Under each pod of a small quadcopter a gear pair runs in the open and must be shielded from grass and fingers, while cooling air still reaches the motor above. From the rotor axis at the pod's flat underside, z = 0, the wheel is 27.7 mm across and reaches z = -3.3, with a 6 mm hub down to -7. The pinion, 5 mm across at x = -15.6, reaches -4.7. The pod has a locating lip of 15.75 mm outer radius, 1 mm deep, and a screw boss with a 0.7 mm cone at x = -27.3. Two further screws, which hold another part, enter the pod at (10, ±16.3) and can clamp up to 1.1 mm under their heads. Stay within 20 mm of the pod; 200,000 a year are needed.

A cone follows the gear closely and sheds grass. Its radius falls from 17 mm at the pod to 8 mm at the bottom, 12 mm down, and a lobe covers the pinion's side. With a 1 mm wall it clears the wheel's teeth by about 0.7 mm.

It is moulded in ABS and parted at the rim. Five windows in the cone and four in the lobe admit air. The mould's cavity forms them along the draw, so no slides are needed.

The rim fits round the pod's lip with 0.2 mm of play, and a conical socket at the boss stops it from turning. Only one screw is its own, sunk in a well. Two ears, 1.1 mm thick, go under the heads of the screws that are there anyway, which saves two screws per cover.

CAD program (build123d, mm):

```python
"""Gear cover. Hangs from z = 0, round the rotor shaft."""

import math
from build123d import *

WALL = 1.1
DRAFT = 0.6
CLEAR_D = 2.2
BOSS_D, WELL_D, COLUMN_D = 4.2, 4.3, 6.4
SPIGOT = 0.7
SPIGOT_PLAY = 0.3
SPIGOT_CONE = 30
SEAT = 2  # from a joint face to the head of its screw
COVER_WALL = 1
CONE_VENT, CONE_VENT_ANGLES = (6.3, 11.5, 36), (0, 58, -58, 116, -116)
LOBE_VENT, LOBE_VENT_ANGLES = (6, 11, 26), (85, -85, 125, -125)
COVER_PROFILE = [(17, 0), (15.7, -3.9), (8, -12)]
COVER_LOBE_HALF, COVER_LOBE_END, COVER_LOBE_H, COVER_SCREW_X = 9.6, 30.6, 11.5, -27.3
GUARD_SCREW = (10, 16.3)
CUT = Mode.SUBTRACT


def tan(degrees):
    return math.tan(math.radians(degrees))


def across(x, y):
    """A point and its mirror image across the x axis."""
    return [(x, y), (x, -y)]


def peg(d, z0, z1, draft=DRAFT):
    """A round boss or core pin, d across at z0, that narrows toward z1."""
    h, plane = abs(z1 - z0), Plane((0, 0, z0), x_dir=(1, 0, 0), z_dir=(0, 0, z1 - z0))
    return Solid.make_cone(d / 2, d / 2 - h * tan(draft), h, plane) if draft else Solid.make_cylinder(d / 2, h, plane)


def spigot(face, way, play=0):
    """The cone on a boss that draws two mouldings into line; with play, its socket."""
    return peg(BOSS_D + play, face, face + way * SPIGOT, SPIGOT_CONE)


def tablet(x0, x1, half, corner, z0, z1, draft=DRAFT):
    """A rib or pocket along x with round corners; it has these sizes at z0, and narrows toward z1."""
    if draft < 0:
        e = abs(z1 - z0) * tan(-draft)
        return tablet(x0 - e, x1 + e, half + e, corner and corner + e, z1, z0, -draft)
    with BuildPart() as piece:
        with BuildSketch(Plane((0, 0, z0), x_dir=(1, 0, 0), z_dir=(0, 0, z1 - z0))):
            with Locations(((x0 + x1) / 2, 0)):
                RectangleRounded(x1 - x0, 2 * half, corner) if corner else Rectangle(x1 - x0, 2 * half)
        extrude(amount=abs(z1 - z0), taper=draft)
    return piece.solid()


def turned(points, angle=360):
    """A part of a turn is centred on +x."""
    solid = Solid.revolve(Face(Wire.make_polygon([(r, 0, z) for r, z in points])), angle, Axis.Z)
    return solid if angle == 360 else solid.rotate(Axis.Z, -angle / 2)


def sector(r0, r1, angle, z0, z1):
    """A window between two radii, centred on +x."""
    return turned([(r0, z0), (r1, z0), (r1, z1), (r0, z1)], angle)


def cover_body(inset=0):
    (r0, z0), (r1, z1), (r2, z2) = COVER_PROFILE
    with BuildPart() as body:
        add(turned([(0, inset), (r0 - 0.7 * inset, inset), (r1 - 0.95 * inset, z1 + 0.5 * inset), (r2 - 0.45 * inset, z2 + inset), (0, z2 + inset)]))
        add(tablet(-COVER_LOBE_END + inset, -9.5 - inset, COVER_LOBE_HALF - inset, COVER_LOBE_HALF - 0.4 - inset, inset, inset - COVER_LOBE_H, 2))
    return body.part


def cover_vents():
    cone = [Rot(0, 0, angle) * sector(*CONE_VENT, -13, -5) for angle in CONE_VENT_ANGLES]
    lobe = [Pos(COVER_LOBE_HALF - COVER_LOBE_END, 0) * Rot(0, 0, angle) * sector(*LOBE_VENT, -13, -6.5) for angle in LOBE_VENT_ANGLES]
    return cone + lobe


x, y = GUARD_SCREW
with BuildPart() as room:
    add(cover_body(COVER_WALL))
    with Locations((COVER_SCREW_X, 0)):
        add(peg(COLUMN_D, 2, -13, -DRAFT), mode=CUT)
with BuildPart() as cover:
    add(cover_body())
    for side in (1, -1):
        add(Rot(0, 0, side * math.degrees(math.atan2(y, x))) * tablet(13, math.hypot(x, y) + 2.4, 2.6, 2.4, 0, -WALL, 2))  # ears
    add(room.part, mode=CUT)
    add(cover_vents(), mode=CUT)
    with Locations((COVER_SCREW_X, 0)):
        add([peg(WELL_D - 0.2, -SEAT, -13, -DRAFT), spigot(0, -1, SPIGOT_PLAY)], mode=CUT)
    with Locations((COVER_SCREW_X, 0), *across(x, y)):
        add(peg(CLEAR_D, 1, -SEAT - 0.5, 0), mode=CUT)

result = cover.part
```
